A gearhead with a pinion hangs under a rotary table's housing. This part joins the two, and lets a fitter set how tightly the pinion meshes. Heights are from the housing's underside; the table gear lies toward +y.

- Housing: 148 mm bore, 4.5 deep, with eight M6 threads around it on a 168 mm circle, from 0 degrees. The face is 182.8 mm across.
- Gearhead: 90 mm pilot, 12 long, with an O-ring in a groove around it; 118 mm flange seated at -32; eight 5.5 mm holes on a 109 mm circle.
- The pinion's axis must move at least 0.2 mm each way along y, finely, and stay as set. It may stand up to 1 mm to the side.
- Loads: 130 Nm about the axis, and 3.7 kN sideways, 28.5 mm above the seat.
- Hosed from outside, greased inside; both joints must be tight.
- Needed: 200 a year.

A slide with jacking screws would add pieces and could rock. An eccentric does it in one: the gearhead's 90 mm bore stands 1 mm to the side of the plate's pilot. Turning the plate 15 degrees each way moves the pinion 1 x sin 15° = 0.26 mm along y.

Eight curved slots allow that turn. They are counterbored 2 mm for hardened washers, which leaves 6.5 mm of steel under each. With 9 kN per screw, friction holds 8 x 9 x 0.12 = 8.6 kN sideways, or 726 Nm about the axis, well above either load.

Two 8 mm holes in the hub take a bar for turning. The hub, 122 mm across, reaches down to the gearhead's seat and gives its M5 screws 11 mm of thread.

The pilot is 0.1 mm under its bore so that it turns freely. An O-ring groove lies between pilot and slots; the gearhead's own O-ring seals in the 90 mm bore. C45 bar is turned; bore and slots are milled.

CAD program (FreeCAD, mm):

```python
"""Drive plate. Its seat on the housing is z = 0."""

import math
import FreeCAD as App
import Part
from FreeCAD import Vector

ECCENTRIC = 1  # turning the drive plate on its pilot sets the preload of the mesh
EDGE = 0.5  # lead-ins and broken edges
FINE_EDGE = 0.3  # broken edges at holes and beside a narrow land
PLATE_D, PLATE_T, PLATE_BEVEL, PLATE_PCD, PLATE_SCREWS = 183, 8.5, 1.5, 168, 8
PLATE_HUB_D, PLATE_H = 122, 32
PLATE_PILOT, PLATE_SWING = (148, 4), 15  # slots let it turn so many degrees each way, which moves the pinion 0.26 mm
PLATE_PLAY = 0.1  # off its pilot, which turns in the housing; the screws hold the setting
WASHER_SINK = (12.4, 2)
TOMMY_HOLE, TOMMY_ANGLES, TOMMY_Z = (8, 8), (22.5, 202.5), -20  # in the hub, for the bar that turns the plate
HEAD_PILOT, HEAD_PCD, HEAD_SCREWS = (90, 12), 109, 8
PLATE_ORING = (152, 2.5)
FACE_GROOVE = (3.3, 1.9)
PITCH = {5: 0.8, 6: 1, 8: 1.25}
CLEAR = {5: 5.5, 6: 6.6, 8: 9}
TAP_DRILL = {5: 4.2, 6: 5, 8: 6.8}
HEAD_THREAD = (5, 11)
UP, DOWN = Vector(0, 0, 1), Vector(0, 0, -1)


def polar(radius, angle, centre=(0, 0)):
    return (centre[0] + radius * math.cos(math.radians(angle)), centre[1] + radius * math.sin(math.radians(angle)))


def on_circle(pcd, angles, centre=(0, 0)):
    return [polar(pcd / 2, angle, centre) for angle in angles]


def evenly(count, first=0):
    return [first + 360 * k / count for k in range(count)]


PLATE_HEAD_HOLES = on_circle(HEAD_PCD, evenly(HEAD_SCREWS), (-ECCENTRIC, 0))


def drill(shape, d, depth, point, into):
    """A hole into the face at the point."""
    return shape.cut(Part.makeCylinder(d / 2, depth, point, into))


def pilot_depth(d, depth):
    """How deep a blind thread is drilled."""
    return depth + 3 * PITCH[d]


def tap(shape, d, depth, point, into):
    shape = drill(shape, d, depth, point, into)
    return drill(shape, TAP_DRILL[d], pilot_depth(d, depth), point, into)


def countersink(shape, d, point, into, size=EDGE):
    return shape.cut(Part.makeCone(d / 2 + size, d / 2 - size, 2 * size, point, into))


def half_section(corners):
    """The face through (diameter, height[, chamfer]) corners that is revolved about z."""
    points = chamfered(corners)
    return Part.Face(Part.makePolygon(points + [points[0]]))


def chamfered(corners):
    """The points of an outline in the XZ plane, its chamfers cut."""
    plain, points = [Vector(c[0] / 2, 0, c[1]) for c in corners], []
    for k, corner in enumerate(corners):
        sides = (plain[k - 1], plain[(k + 1) % len(plain)])
        points += [plain[k] + (p - plain[k]).normalize() * corner[2] for p in sides] if len(corner) > 2 else [plain[k]]
    return points


def arc_slot(angle, width, depth):
    """A slot along the screw circle, up from the underside of the flange."""
    first, last, radius = angle - PLATE_SWING, angle + PLATE_SWING, PLATE_PCD / 2
    inner, outer = radius - width / 2, radius + width / 2

    def at(*args):
        return Vector(*polar(*args), -PLATE_T)

    arcs = [
        Part.Arc(at(outer, first), at(outer, angle), at(outer, last)),
        Part.Arc(at(outer, last), at(width / 2, last + 90, polar(radius, last)), at(inner, last)),
        Part.Arc(at(inner, last), at(inner, angle), at(inner, first)),
        Part.Arc(at(inner, first), at(width / 2, first - 90, polar(radius, first)), at(outer, first)),
    ]
    return Part.Face(Part.Wire([arc.toShape() for arc in arcs])).extrude(Vector(0, 0, depth))


pilot, groove = PLATE_PILOT[0] - PLATE_PLAY, PLATE_ORING[0] + 2 * FACE_GROOVE[0]
plate = half_section([
    (0, -PLATE_H), (PLATE_HUB_D, -PLATE_H, EDGE), (PLATE_HUB_D, -PLATE_T), (PLATE_D, -PLATE_T, EDGE),
    (PLATE_D, 0, PLATE_BEVEL), (groove, 0), (groove, -FACE_GROOVE[1]), (PLATE_ORING[0], -FACE_GROOVE[1]),
    (PLATE_ORING[0], 0), (pilot, 0), (pilot, PLATE_PILOT[1], EDGE), (0, PLATE_PILOT[1]),
]).revolve(Vector(0, 0, 0), UP, 360)

bottom, top = Vector(-ECCENTRIC, 0, -PLATE_H), Vector(-ECCENTRIC, 0, PLATE_PILOT[1])
plate = drill(plate, HEAD_PILOT[0], PLATE_H + PLATE_PILOT[1], bottom, UP)
plate = countersink(plate, HEAD_PILOT[0], bottom, UP)
plate = countersink(plate, HEAD_PILOT[0], top, DOWN)
for x, y in PLATE_HEAD_HOLES:
    plate = tap(plate, *HEAD_THREAD, Vector(x, y, -PLATE_H), UP)

for width, depth in ((CLEAR[6], PLATE_T), WASHER_SINK):
    for angle in evenly(PLATE_SCREWS):
        plate = plate.cut(arc_slot(angle, width, depth))
faces = [f for f in plate.Faces if isinstance(f.Surface, Part.Plane) and -PLATE_T - 0.01 < f.CenterOfMass.z < 0.01]
mouths = [w for f in faces for w in f.Wires if not w.isSame(f.OuterWire) and len(w.Edges) > 1]
plate = plate.makeChamfer(FINE_EDGE, [e for w in mouths for e in w.Edges])  # round the slots and the washers' seats

for angle in TOMMY_ANGLES:
    point, inward = Vector(*polar(PLATE_HUB_D / 2, angle), TOMMY_Z), Vector(*polar(-1, angle), 0)
    plate = drill(plate, *TOMMY_HOLE, point, inward)
    plate = countersink(plate, TOMMY_HOLE[0], point, inward)

result = plate
Part.show(result)
```
